A track wheel turns on two sealed bearings 6005 (25 x 47 x 12, inner ring 32 mm outside), which sit flush in the ends of a hub 104 mm long, with a tube of 26 mm bore between their inner rings. The wheel goes into a steel channel 121.2 mm wide inside, and a 20 mm axle is then pushed through and clamps everything between the channel's walls. Design the piece that fills the gap on each side and keeps bearings and tube in line while the axle is out; a wheel carries up to 1.2 kN in mud, and 3,200 pieces are needed a year.

Each gap is (121.2 - 104) / 2 = 8.6 mm. I make the body 8.33 mm long, so the wheel slips in with about 0.25 mm a side, and the axle's nuts draw the walls onto it.

A plain ring would drop out before the axle is in, so the piece is a top hat. Its spigot, 24.98 mm across, goes through the bearing's 12 mm and reaches 4 mm further into the tube. That holds hub, bearings and tube together as one unit. The shoulder is 32 mm, like the inner ring, so the clamping force stays off the outer ring. It passes through body, rings and tube, and not through the spigot's 2.2 mm wall.

The bore is 20.5 mm, for an easy axle. S235 bright bar is drilled, turned and parted off, then zinc plated against mud.

The model, in build123d:

```python
"""Side spacer."""

from build123d import *

BEAM_T = 3.42
BEAM_W = 128
HUB_L = 104
BALL_BORE = 25
BALL_W = 12
AXLE_HOLE = 20.5
SPACER_D = 32
SPACER_PILOT = 4
STACK_PLAY = 0.25  # a side, so that a wheel slips into the coated channel; the axle's nuts then draw the walls in
SIDE_SPACER_L = (BEAM_W - HUB_L) / 2 - BEAM_T - STACK_PLAY
SLIP = 0.02  # a sliding fit's clearance comes off the shaft


def outline(*corners):
    """A face through corners (u, v), or (u, v, radius) where they are rounded."""
    with BuildSketch() as face:
        Polygon(*[c[:2] for c in corners], align=None)
        for u, v, radius in (c for c in corners if len(c) == 3):
            fillet(face.vertices().sort_by_distance((u, v, 0))[0], radius)
    return face.sketch


def turned(*profile, mode=Mode.ADD):
    """A profile of (radius, z) corners, revolved about z."""
    revolve(Plane.XZ * outline(*profile), Axis.Z, mode=mode)


SPACER_SPIGOT = [((BALL_BORE - SLIP) / 2 - 0.5, -BALL_W - SPACER_PILOT), ((BALL_BORE - SLIP) / 2, 0.5 - BALL_W - SPACER_PILOT), ((BALL_BORE - SLIP) / 2, 0), (SPACER_D / 2 - 0.5, 0), (SPACER_D / 2, 0.5)]

bore, tip = AXLE_HOLE / 2, SPACER_SPIGOT[0][1]
with BuildPart() as spacer:
    turned((bore, tip + 0.5), (bore + 0.5, tip), *SPACER_SPIGOT, (SPACER_D / 2, SIDE_SPACER_L - 1), (SPACER_D / 2 - 1, SIDE_SPACER_L), (bore + 0.5, SIDE_SPACER_L), (bore, SIDE_SPACER_L - 0.5))

result = spacer.part
```
